- Keeps a geared motor from turning on the driven axle of a travelling carriage in a foam cutter.
- Datum: the axle's centre. The underside of a 60 mm wide cross beam is 137 mm above it; the part is welded there.
- The 25 mm axle passes through the part and turns.
- The reducer's flat side lies against it, with four M8 threads at ±30 mm across and ±30 mm up.
- At assembly the axle and reducer are set up or down by 2 mm, to mesh the pinions with their racks.
- Load: 80 N m about the axle, 120 N m at peak. The drive weighs 11 kg and is centred 50 mm from the plate's middle along the axle and, as its motor lies level, about 130 mm to one side of the axle.
- Foam dust; 60 a year.

The motor's reaction acts in the plane of a plate set square to the axle, which is the direction in which a plate is stiff. The motor's overhang, 107 N x 130 mm, adds 14 N m to the peak of 120 N m when both turn the same way. Where the plate's top edge meets the 44 mm flat of the beam's underside, it sees these 134 N m as about 35 MPa. Even if the plate carried the drive's whole weight sideways, 107 N x 50 mm would add only 5 MPa. So 12 mm S235, cut by laser, is stiff rather than highly stressed.

Mesh adjustment shapes the holes. The four M8 holes are upright slots, 9 mm wide with 2 mm of play each way. The axle hole is 40 mm, so the 25 mm axle keeps at least 5 mm of clearance at either end of the setting. At peak torque, with the motor's overhang, each screw holds about 790 N by friction.

The plate runs from the beam to 70 mm below the axle, which covers the lower screws with room for their washers. The lower corners are rounded to 25 mm. The top edge stays square for the weld, and the plate is painted with the carriage.

The part in OpenSCAD (millimetres):

```openscad
// Reducer hanger.

$fn = 96;

SIDES = [-1, 1];
CLEAR_8 = 9;  // clearance hole
TUBE = 60;
LADDER_TOP = 330;
TOP_Z = LADDER_TOP - TUBE / 2;
MODULE = 3;
PINION_TEETH = 20;
RACK = 30;
RACK_LINE = TOP_Z - RACK / 2 + MODULE;
REDUCER_PCD = 85;
CHANNEL_T = 5;
CHANNEL_TOP = 465;
CROSS_BEAM_Z = CHANNEL_TOP - 2 * CHANNEL_T - TUBE / 2;
AXLE_Z = RACK_LINE - MODULE * PINION_TEETH / 2;
AXLE_HANGER = [12, 120, 70];  // thickness, width, reach under the axle
AXLE_HOLE = 40;
MESH_PLAY = 2;  // the axle with its reducer is set up or down to mesh with the racks
CORNER_R = 25;

// A hole in which a screw can be set by play each way along y.
module slot(d, play) {
    hull()
        for (j = SIDES)
            translate([0, j * play]) circle(d = d);
}

// Four spots at 45 degrees on a bolt circle.
module on_square(pcd) {
    a = pcd / sqrt(2);
    for (i = SIDES, j = SIDES)
        translate([i * a / 2, j * a / 2]) children();
}

// Outline with its two lower corners rounded, the axle at the origin.
module hanger_plate() {
    w = AXLE_HANGER[1];
    under = AXLE_HANGER[2];
    top = CROSS_BEAM_Z - TUBE / 2 - AXLE_Z;
    difference() {
        hull() {
            translate([-w / 2, 0]) square([w, top]);
            for (i = SIDES)
                translate([i * (w / 2 - CORNER_R), CORNER_R - under]) circle(r = CORNER_R);
        }
        circle(d = AXLE_HOLE);
    }
}

rotate([90, 0, 90])
    linear_extrude(height = AXLE_HANGER[0], center = true)
        difference() {
            hanger_plate();
            on_square(REDUCER_PCD) slot(CLEAR_8, MESH_PLAY);
        }
```
